At its fixed end, a lift's scissor arm swings by 31 degrees on a 20 mm pin between two plates, whose facing sides are 48 mm apart. This part sits in the arm and holds two dry bushes, 23 mm outside, each reaching 20 mm into its seat, with flanges 30 mm in diameter and 1.5 mm thick. The flanges need 0.5 mm of play to each plate. The arm is a tube 40 mm wide, centred between the plates. The pivot lies 20 mm from the arm's rounded end and 20 mm from its nearer edge. Up to 2.7 kN acts square to the pin. 1,200 a year are needed, and nobody will grease them.

Room is what counts here, since the pivot lies close to two edges of the arm. An outside diameter of 30 mm leaves about 5 mm of arm beside the hole and still backs the bush flange to within 0.5 mm of its rim. The wall is then 3.5 mm. That is ample, because the bushes see only 2,700 / (20 × 40) = 3.4 MPa.

Length comes from the gap between the plates: 48 less two flanges and two plays is 44 mm. It stands 2 mm out of the arm at each side, enough to lay a weld against. The bushes fill 40 mm of it.

The sleeve is turned from S355 for a sound weld to the arm. Its 23 mm bore is finished after welding, in line with the one in the opposite arm, or the two pins would bind. Both ends are chamfered, inside to start the bushes and outside to enter the arm. Outside, 0.5 mm is enough. Inside, that would be too little: a flanged bush is rounded by about 1 mm where its shell meets the flange, and would ride on the chamfer's edge with the flange off the boss. The inner chamfers are therefore 1.7 mm at 45 degrees, as bush makers ask at this size. That leaves a flat 1.3 mm wide under the flange.

CAD program (CadQuery, mm):

```python
"""Hinge boss."""

import cadquery as cq

END_BOSS_D = 30
END_BOSS_L = 44
END_BUSH_D = 23
BUSH_CHAMFER = 1.7  # at 45 degrees: clears the rounding under a bush's flange

outside = END_BOSS_D
bore = END_BUSH_D
length = END_BOSS_L

r, b, end, edge = outside / 2, bore / 2, length / 2, 0.5

# half section (radius, z), turned about z
result = (
    cq.Workplane("XZ")
    .polyline([
        (b + BUSH_CHAMFER, -end),
        (r - edge, -end),
        (r, edge - end),
        (r, end - edge),
        (r - edge, end),
        (b + BUSH_CHAMFER, end),
        (b, end - BUSH_CHAMFER),
        (b, BUSH_CHAMFER - end),
    ])
    .close()
    .revolve(360, (0, 0, 0), (0, 1, 0))
)
```
